The drone's hub needs an upper deck that closes its four arm clamps and carries the avionics, 60 a year. From the hub's centre, nose toward -y:

- Clamps lie under it at 45° to the axes. Their M4 bolts pass at radii 70 and 121 mm, 21 mm either side of each arm. Each clamp pushes its four bolts inward with up to 4.9 kN, and any slip lets the arm rock.
- A 3 mm pin in each clamp, at radius 95.5 mm, must be reachable with a punch.
- M3 studs and screws from above: controller mounts (±34, ±34), power module (±37, 74 and 116), canopy posts (±64, ±112) and (±103, ±60). There is no access from below.
- Cables rise within 30 mm of the centre, at (-8, 60), at x -7 to 4 near y -60, and at (±76, -7 to 2).

The shell's rim leaves 230 x 274 mm, corners cut at x + y = 186. It stays dry.

A flat sheet, bonded to the clamps, does all of this: 6061-T6, 3.04 mm thick, laser-cut to 218 x 268 mm, with the bolt holes and threads drilled in a jig afterwards.

The clamp bolts get 4.3 mm holes, the fine series, but bolts alone wouldn't stop the rocking: four M4 bolts drawn to about 4 kN each hold only some 2.4 kN by friction, at a coefficient of 0.15, so under 4.9 kN a clamp would slip by the 0.3 mm of play in these holes. Each clamp is therefore also bonded to the plate with structural epoxy as it is bolted down. Both faces are abraded and degreased first, and the epoxy is kept 2 mm clear of the bolt and pin holes, so that bolts and pins stay free. Over the 2500 mm² or so that remain of a clamp's face, 4.9 kN makes 2 MPa of shear, which such a joint bears easily. If a bond ever fails, the bolts catch the arm in shear, and a looser hole would let it rock further. The price is that the plate no longer lifts off the clamps for repairs. The arm's moment pushes the plate under the clamps outward just as hard, so the same bond is asked of that plate's designer. A 4 mm hole over each pin lets a punch through. The sixteen M3 places are threaded in the plate itself, since no nut can be reached from below.

The middle window is 70 mm across. Slots of 28 x 10 mm at y ±60 and windows of 26 x 24 mm at x ±82 pass the other cables. There are also two 34 x 20 mm windows at y ±92.

Along a diagonal, across the middle window and the small holes in line with it, 176 mm of plate remain, so 4.9 kN makes about 9 MPa of average compression there. The weakest section runs along y = 0, across the middle and both side windows, where only 96 mm remain. Two clamps press on it from either side at 45°, with 6.9 kN together, which makes about 24 MPa, a tenth of the 240 MPa at which 6061-T6 yields.

CAD program (FreeCAD, mm):

```python
"""Top plate."""

import math
import FreeCAD as App
import Part
from FreeCAD import Vector

ARM_ANGLES = (225, 315, 45, 135)
PLATE_T = 3.04
PLATE_OUTLINE = (109, 134, 184)  # half width, half length, x + y along the cut corners
CLAMP_R = (70, 121)
CLAMP_BOLT_Y, CLAMP_HOLE = 21, 4.3  # ISO 273 fine: epoxy between clamps and plate bears the arm's moment, and the bolts back it up in shear
PUNCH_HOLE = 4
TOP_WINDOW_D = 70
CABLE_SLOT = (60, 28, 10)  # y, length, width
SIDE_WINDOW = (82, 26, 24)  # x, length, width
NOSE_WINDOW = (92, 34, 20)  # y, length, width
HUB_CORNER = 8
CANOPY_SCREWS = ((64, 112), (103, 60))
MODULE_Y = 95
MODULE_HOLE = (37, 21)
DECK_HOLE = 34


def corners(x, y):
    return [(-x, -y), (x, -y), (x, y), (-x, y)]


def polar(r, angle):
    return (r * math.cos(math.radians(angle)), r * math.sin(math.radians(angle)))


def round_corners(prism, radius):
    upright = [e for e in prism.Edges if e.BoundBox.ZLength > PLATE_T / 2]
    return prism.makeFillet(radius, upright)


def octagon(size):
    x, y, both = size
    half = [(x, x - both), (x, both - x), (both - y, y), (y - both, y)]
    points = [Vector(a, b, 0) for a, b in half + [(-a, -b) for a, b in half]]
    face = Part.Face(Part.makePolygon(points + points[:1]))
    return round_corners(face.extrude(Vector(0, 0, PLATE_T)), HUB_CORNER)


def window(x, y, length, width):
    box = Part.makeBox(length, width, PLATE_T, Vector(x - length / 2, y - width / 2, 0))
    return round_corners(box, 6)


def slot(y, length, width):
    r = width / 2
    a = length / 2 - r
    edges = [
        Part.LineSegment(Vector(-a, y - r, 0), Vector(a, y - r, 0)).toShape(),
        Part.Arc(Vector(a, y - r, 0), Vector(a + r, y, 0), Vector(a, y + r, 0)).toShape(),
        Part.LineSegment(Vector(a, y + r, 0), Vector(-a, y + r, 0)).toShape(),
        Part.Arc(Vector(-a, y + r, 0), Vector(-a - r, y, 0), Vector(-a, y - r, 0)).toShape(),
    ]
    return Part.Face(Part.Wire(edges)).extrude(Vector(0, 0, PLATE_T))


def clamp_bolt(r, y, angle):
    place = App.Rotation(Vector(0, 0, 1), angle).multVec(Vector(r, y, 0))
    return (place.x, place.y)


CLAMP_BOLTS = [clamp_bolt(r, side * CLAMP_BOLT_Y, angle) for angle in ARM_ANGLES for r in CLAMP_R for side in (-1, 1)]
MODULE_SCREWS = [(x, MODULE_Y + y) for x, y in corners(*MODULE_HOLE)]
CLAMP_MID = sum(CLAMP_R) / 2
CLAMP_PINS = [polar(CLAMP_MID, angle) for angle in ARM_ANGLES]
CANOPY_POSTS = [place for screw in CANOPY_SCREWS for place in corners(*screw)]
TOP_PLATE_TAPS = corners(DECK_HOLE, DECK_HOLE) + MODULE_SCREWS + CANOPY_POSTS


def plate_blank(window_d):
    openings = [Part.makeCylinder(window_d / 2, PLATE_T)]
    for side in (1, -1):
        openings.append(slot(side * CABLE_SLOT[0], *CABLE_SLOT[1:]))
        openings.append(window(side * SIDE_WINDOW[0], 0, *SIDE_WINDOW[1:]))
        openings.append(window(0, side * NOSE_WINDOW[0], *NOSE_WINDOW[1:]))
    return octagon(PLATE_OUTLINE).cut(openings)


plate = plate_blank(TOP_WINDOW_D)
holes = []
for places, d in ((CLAMP_BOLTS, CLAMP_HOLE), (CLAMP_PINS, PUNCH_HOLE), (TOP_PLATE_TAPS, 3)):
    for x, y in places:
        holes.append(Part.makeCylinder(d / 2, PLATE_T, Vector(x, y, 0)))

result = plate.cut(holes)
Part.show(result)
```
